One turn of this shaft moves a dividing head's bronze wheel, 40 teeth of module 1.75 at 48 mm centres, by one tooth; it must not run back under 60 Nm at the wheel, which pushes it endways with 1,710 N in either direction. Counted along the shaft from the wheel's axis, its iron sleeve has a 16 mm bore from 28 to 58 mm on the outer side, opened to 17 mm up to its end at 110 mm, and a 30 mm bore from 26 mm to its end at 60 mm on the inner side, from which the shaft is inserted; beyond that a driving gear with 16 mm bore and 5 mm key sits from 83 to 99 mm, and end play is set to 0.01 mm at the outer end. The maker cannot grind threads; oil is given daily, and 600 are made a year.

A single-start thread with 5.51 mm lead on 25.8 mm pitch diameter has a lead angle of 3.9°. It holds by itself while friction is above 0.07.

With no thread grinding, hardening must hardly distort the flanks. The worm is therefore turned and threaded from 31CrMoV9, nitrided, and its flanks polished; only the journals are ground, to 0.02 mm of play. Necks of 20 mm at both ends, below the 21.5 mm root, let the threading tool run out.

The thread's 29.3 mm outside passes through the 30 mm bore at assembly. A 35 mm collar takes thrust on the sleeve's inner end: 1,710 N on a ring from 30 to 34 mm is 8.5 MPa. The other way, nuts on an M12 × 1 thread pull on the outer end, with 1,710 / 87 mm² = 20 MPa in the thread relief. The 16 mm journal stops 5 mm inside the sleeve, so the nut always meets the sleeve first.

Ground right up to the collar, the 30 mm journal would keep the grinding wheel's radius in the corner; a radius of 0.3 mm would hold the collar 0.2 mm off the sleeve's sharp mouth. The journal therefore has a relief beside the collar, 2 mm wide and 0.3 mm deep. It is turned with a tool nose of at most 0.2 mm, so that its own corner stays clear of the mouth.

CAD program (CadQuery, mm):

```python
"""Worm."""

from math import cos, pi, radians, tan
import cadquery as cq

SLIP = 0.02
CLOSE = 0.02
EDGE = 0.5
KEY_W = 5
KEY_SUNK = 3
SHORT_KEY = 12
CLIPS = {16: (15.2, 1, 1.1)}  # DIN 471: groove, thickness, slot
RATIO = 40
WORM_M = 1.75
CENTRES = 48
LEAD_ANGLE = 3.88
WHEEL_D = RATIO * WORM_M / cos(radians(LEAD_ANGLE))
WORM_D, LEAD, WORM_HALF = 2 * CENTRES - WHEEL_D, pi * WHEEL_D / RATIO, 20
SPUR_W = 10
SPUR_L = 16
SPUR_BORE = 16
SPUR_Z = 89
SLEEVE_TOP = 60
HUB_END = -110
WORM_NUT_M = 12
WORM_END = -128


def steps(start, *lands):
    """A turned line of (diameter, z). A land is (d, end) or, tapered, (d, d at its end, end); outer corners are chamfered."""
    line = []
    for k, (*d, end) in enumerate(lands):
        a, b = d[0], d[-1]
        rise = a - lands[k - 1][-2] if k else 99
        fall = b - lands[k + 1][0] if k + 1 < len(lands) else 99
        c0, c1, slope = min(EDGE, rise / 4), min(EDGE, fall / 4), (b - a) / (end - start)
        if c0 > 0.1:
            line += [(a - 2 * c0, start), (a + slope * c0, start + c0)]
        elif abs(rise) > 1e-6:
            line.append((a, start))
        if c1 > 0.1:
            line += [(b - slope * c1, end - c1), (b - 2 * c1, end)]
        else:
            line.append((b, end))
        start = end
    return line


def half(line):
    """The half section through points (diameter, z)."""
    return cq.Workplane("XZ").polyline([(d / 2, z) for d, z in line]).close()


def groove(d, a, b):
    """The ring to cut for a groove down to diameter d, from a to b."""
    return cq.Workplane("XY", origin=(0, 0, a)).circle(d / 2 + 6).circle(d / 2).extrude(b - a)


SPUR_TOP = SPUR_Z + SPUR_W
WORM_KEY_Z = SPUR_TOP - SPUR_L / 2
WORM_TIP = round(WORM_D + 2 * WORM_M, 2)
WORM_FOOT = HUB_END + 5

outside = steps(
    WORM_END, (WORM_NUT_M, WORM_FOOT), (16 - CLOSE, -WORM_HALF - 6), (20, -WORM_HALF), (WORM_TIP, WORM_HALF),
    (WORM_TIP, 30 - CLOSE, WORM_HALF + 10), (30 - CLOSE, SLEEVE_TOP), (35, SLEEVE_TOP + 5),
    (22, SPUR_TOP - SPUR_L), (SPUR_BORE - SLIP, SPUR_TOP + 2.5))
clip_d, _, clip_slot = CLIPS[SPUR_BORE]
worm = (
    half(outside + [(0, outside[-1][1]), (0, outside[0][1])])
    .revolve(360, (0, 0, 0), (0, 1, 0))
    .cut(groove(WORM_NUT_M - 1.5, WORM_FOOT - 2, WORM_FOOT))
    .cut(groove(20, WORM_HALF, WORM_HALF + 10))
    .cut(groove(30 - CLOSE - 0.6, SLEEVE_TOP - 2, SLEEVE_TOP))  # grinding relief beside the collar, tool nose 0.2 at most
    .cut(groove(clip_d, SPUR_TOP, SPUR_TOP + clip_slot))
)

root, top = WORM_D / 2 - 1.25 * WORM_M, WORM_D / 2 + WORM_M + 0.2


def gap(r):
    return LEAD / 4 + (r - WORM_D / 2) * tan(radians(20))


turn = half(
    [(2 * root, -gap(root)), (2 * top, -gap(top)), (2 * top, gap(top)), (2 * root, gap(root))]
).sweep(cq.Wire.makeHelix(LEAD, LEAD, WORM_D / 2), isFrenet=True)
for k in range(-4, 4):
    worm = worm.cut(turn.translate((0, 0, k * LEAD)))

keyseat = (
    cq.Workplane("YZ", origin=(SPUR_BORE / 2 - KEY_SUNK, 0, WORM_KEY_Z))
    .slot2D(SHORT_KEY, KEY_W, 90)
    .extrude(KEY_SUNK)
)

result = worm.cut(keyseat)
```
